The camera of a handheld gimbal is screwed to this plate and slid fore and aft on it to find its balance. Datum: the tray tube's axis, under the lens; y runs backward.

- Below: four M3 posts at (±28, ±14.5). Their screws come from above and must lie flush.
- Above: a 1 mm rubber pad, then the camera, up to 3 kg. Its 94 mm lens barrel overhangs the front, with the axis 47 mm above the camera's base.
- Camera screw: 1/4-20, with a 4.5 mm thread above a 4.7 mm neck 6 mm long, and a 22 mm knob below. It must travel from y = 16 to 56, stay with the plate when the camera is off, and then sink below the pad's surface.
- A sensor hangs underneath from two M3 screws at (-50.5, 61.5) and (-35.5, 61.5).

With the lens straight down, the load bends the plate with 1.6 N m. We build 600 a year.

The captive screw sets the thickness. A 1.2 mm lip at the bottom of the slot, open 5.2 mm, lets the neck slide but holds the thread. Above it the slot widens to 6.8 mm. Plate and pad leave 5 + 1 - 1.2 = 4.8 mm there, so the 4.5 mm thread can sink out of the camera's way. A 4 mm plate would leave it standing proud. The slot's front end is tapped 1/4-20, and the screw is wound in there once.

The rest is a light frame. A 13 mm spine surrounds the slot, and side rails run down to 5 mm wide. Two such rails, 5 mm thick, have a section modulus of 42 mm3, so 1.6 N m gives 38 MPa. Two 9 mm legs reach forward to the posts and leave the middle open under the lens. A small wing takes the sensor's screws.

The outline is laser-cut from 6061-T6. Slot, relief and countersinks are milled, then it is anodised.

The part in CadQuery (millimetres):

```python
"""Camera plate. The thumb screw is wound in through the slot's tapped front end. The lip then keeps it, and its thread sinks into the relief above."""

import cadquery as cq

EDGE = 4  # screw centre to a plate's edge
ARM_D = 25
BAR_D = 22
M3 = 3
M3_CLEAR = 3.4
TRIPOD = 6.35
TRIPOD_CLEAR = 6.8
CLAMPS = {"Arm": (ARM_D, 31), "Bar": (BAR_D, 29)}
TRAY_POST_X = (-28, 28)
TRAY_POST_Y = CLAMPS["Bar"][1] / 2
TRAY_POSTS = [(x, s * TRAY_POST_Y) for x in TRAY_POST_X for s in (-1, 1)]
DECK_T = 5
DECK_Y = (4, 65)
DECK_LEG = 9
DECK_BAR = 5
DECK_SPINE = 13
DECK_SLOT, DECK_SLOT_W, DECK_LIP = (16, 56), 5.2, 1.2  # the camera's screw slides between these places behind the tube
COUNTERSINK = 6.8
SENSOR_AT = (-43, 50)
SENSOR_HOLES = [(-7.5, 11.5), (7.5, 11.5)]


def sensor_screws():
    return [(SENSOR_AT[0] + x, SENSOR_AT[1] + y) for x, y in SENSOR_HOLES]


def deck_frame():
    """A frame round the screw's slot. Two legs reach forward to the posts, either side of the lens, and a wing carries the sensor"""
    (front, rear), (left, right), leg = DECK_Y, TRAY_POST_X, DECK_LEG / 2
    toe, knee = -TRAY_POST_Y - leg, TRAY_POST_Y + leg
    wing, wing_y = sensor_screws()[0]
    under = 2 * wing_y - rear
    corners = [(left - leg, toe), (left + leg, toe), (left + leg, front), (right - leg, front), (right - leg, toe), (right + leg, toe), (right + leg, knee),
               (right - leg + DECK_BAR, 2 * knee), (right - leg + DECK_BAR, rear), (wing - EDGE, rear), (wing - EDGE, under),
               (left + leg - DECK_BAR, under), (left + leg - DECK_BAR, 2 * knee), (left - leg, knee)]
    frame = cq.Workplane("XY").polyline(corners).close().extrude(DECK_T).edges("|Z").fillet(3)
    for inner, outer in ((-DECK_SPINE / 2, left + leg), (DECK_SPINE / 2, right - leg)):
        window = (
            cq.Workplane("XY")
            .center((inner + outer) / 2, (front + rear) / 2 + 1.5)
            .rect(abs(outer - inner), rear - front - 2 * DECK_BAR - 3)
            .extrude(DECK_T)
            .edges("|Z")
            .fillet(5)
        )
        frame = frame.cut(window)
    return frame


def deck_slot(width, z):
    return (
        cq.Workplane("XY", origin=(0, sum(DECK_SLOT) / 2, z))
        .slot2D(DECK_SLOT[1] - DECK_SLOT[0] + width, width, 90)
        .extrude(DECK_T)
    )


result = (
    deck_frame()
    .cut(deck_slot(DECK_SLOT_W, 0))
    .cut(deck_slot(TRIPOD_CLEAR, DECK_LIP))
    .copyWorkplane(cq.Workplane("XY", origin=(0, 0, DECK_T)))
    .pushPoints([(0, DECK_SLOT[0])])
    .hole(TRIPOD)
    .pushPoints(TRAY_POSTS)
    .cskHole(M3_CLEAR, COUNTERSINK, 90)
    .pushPoints(sensor_screws())
    .hole(M3)
)
```
